- Front frame of a patient's touch screen; it holds display, loudspeaker and a status lamp. Datum: the frame's middle, y up.
- Housing: the frame drops into an opening 260 mm high, 140 mm wide at top and bottom and 155 mm near the middle, onto a ledge 6 mm below the rim. The opening is widest at y = -10; its corners are rounded to 11 mm at the top and 23 mm at the bottom. Its sides stand upright below y = -90 and above y = 70, and between these they slope out 1 in 8 to the widest point; the bends at -90 and 70 are rounded to 153 mm, and the one at the widest point to 297 mm.
- Tapping screws, 2.9 mm, come from behind at (±62, 110) and (±48, -112) and reach 6 mm past the ledge.
- Display: 112 x 206 x 6.5 mm, its corners rounded to 3.5 mm, centred at y = 16; its outer 5 mm may be covered. Its back must not stand behind the ledge.
- Loudspeaker: 36 mm across, 5.5 mm deep, to sit below the display.
- Lamp: 3 mm, low on the left.
- Fingers press on it and cleaners wipe it. Thirty are needed a year.

At 8 mm thick, the frame holds the 6.5 mm display in a rebate from behind and still has 1.2 mm of face in front of it. It stands 2 mm proud of the housing, with a 2 mm round edge that is easy to wipe.

The outline leaves 0.2 mm all round in the opening. The window is 102 x 196 mm and covers 5 mm of the display's rim, which gives a gluing face and hides the edge. The rebate is 1 mm larger than the display each way, and 6.8 mm deep. If it were only as deep as the display is thick, 0.2 mm of glue on the rim would put the display's back 0.2 mm behind the ledge; at 6.8 mm the back stays 0.1 mm in front of it.

The loudspeaker's recess is centred at y = -108.5, in the chin, and is 6.5 mm deep. Nineteen holes of 2.5 mm let the sound out and keep fingers off the cone.

The screws get 2.3 mm pilot holes, 6.5 mm deep: deep enough for their 6 mm, and not through the face. I mill it from black ABS plate, the back with its pockets first and then the face, as a mould isn't worth making for this number.

The part in build123d (millimetres):

```python
"""Bezel."""

import math
from build123d import *

TAPPING_PILOT = 2.3
SCREEN_H, SCREEN_W, SCREEN_BULGE, SCREEN_BULGE_Y, SCREEN_TOP_R, SCREEN_FOOT_R = 266, 146, 10, (-90, -10, 70), 14, 26
SHELL_RIM = 3
BEZEL_T, BEZEL_PLAY, WINDOW, WINDOW_Y = 8, 0.2, (102, 196), 16
LAMP_AT, LAMP_D = (-58, -98), 3
DISPLAY = (112, 206, 6.5)
DISPLAY_GLUE = 0.3  # room for the glue on its rim, so that its back stays in front of the ledge
SPEAKER_D = 36
SPEAKER_Y = -108.5
GRILLE_HOLE = 2.5
GRILLE_PITCH = 4.5
SCREEN_SCREWS = [(sx * x, y) for x, y in ((62, 110), (48, -112)) for sx in (-1, 1)]
DOWN = (Align.CENTER, Align.CENTER, Align.MAX)
Z = (0, 0, 1)


def seat(x, y, z, out=Z):
    """A place on a face; its z points out of the material, as a screw's does."""
    return Location(Plane((x, y, z), z_dir=out))


def outline(*corners):
    """A polygon in the open sketch; a corner with a third number is rounded to that radius."""
    with BuildSketch() as shape:
        Polygon(*[c[:2] for c in corners], align=None)
        for corner in corners:
            if len(corner) > 2:
                fillet(shape.vertices().sort_by_distance((*corner[:2], 0))[0], corner[2])
    face = shape.face()
    add(face if face.normal_at().Z > 0 else -face)


def drilled(places, d, depth):
    with Locations(*places):
        Cylinder(d / 2, depth, align=DOWN, mode=Mode.SUBTRACT)


GRILLE = [(x + GRILLE_PITCH * (row % 2) / 2, SPEAKER_Y + row * GRILLE_PITCH * math.sqrt(3) / 2) for row in range(-2, 3) for x in (GRILLE_PITCH * k for k in range(-2, 3))
          if math.hypot(x + GRILLE_PITCH * (row % 2) / 2, row * GRILLE_PITCH * math.sqrt(3) / 2) < 2.1 * GRILLE_PITCH]


def screen_outline(inset=0):
    side, (low, middle, high) = SCREEN_W / 2, SCREEN_BULGE_Y
    half = [(side, -SCREEN_H / 2, SCREEN_FOOT_R), (side, low, 150), (side + SCREEN_BULGE, middle, 300), (side, high, 150), (side, SCREEN_H / 2, SCREEN_TOP_R)]
    with BuildSketch() as shape:
        outline(*half, *[(-x, *rest) for x, *rest in half[::-1]])
        if inset:
            offset(amount=-inset)
    return shape.sketch


def bezel_pockets():
    """The window, the rebate for the display and the speaker's recess."""
    with BuildSketch() as window:
        with Locations((0, WINDOW_Y)):
            RectangleRounded(*WINDOW, 3.5)
    with BuildSketch() as rebate:
        with Locations((0, WINDOW_Y)):
            RectangleRounded(DISPLAY[0] + 1, DISPLAY[1] + 1, 3.5)
    with BuildSketch() as recess:
        with Locations((0, SPEAKER_Y)):
            Circle(SPEAKER_D / 2 + 0.2)
    return window.sketch, rebate.sketch, recess.sketch


BEZEL_PILOT = 6.5

with BuildPart() as bezel:
    extrude(screen_outline(SHELL_RIM + BEZEL_PLAY), BEZEL_T, dir=Z)
    fillet(bezel.edges().group_by(Axis.Z)[-1], 2)
    for shape, depth in zip(bezel_pockets(), (BEZEL_T, DISPLAY[2] + DISPLAY_GLUE, DISPLAY[2])):
        extrude(shape, depth, dir=Z, mode=Mode.SUBTRACT)
    drilled([Pos(x, y, BEZEL_T) for x, y in GRILLE], GRILLE_HOLE, BEZEL_T)
    drilled([Pos(*LAMP_AT, BEZEL_T)], LAMP_D, BEZEL_T)
    drilled([seat(x, y, 0, (0, 0, -1)) for x, y in SCREEN_SCREWS], TAPPING_PILOT, BEZEL_PILOT)

result = bezel.part
```
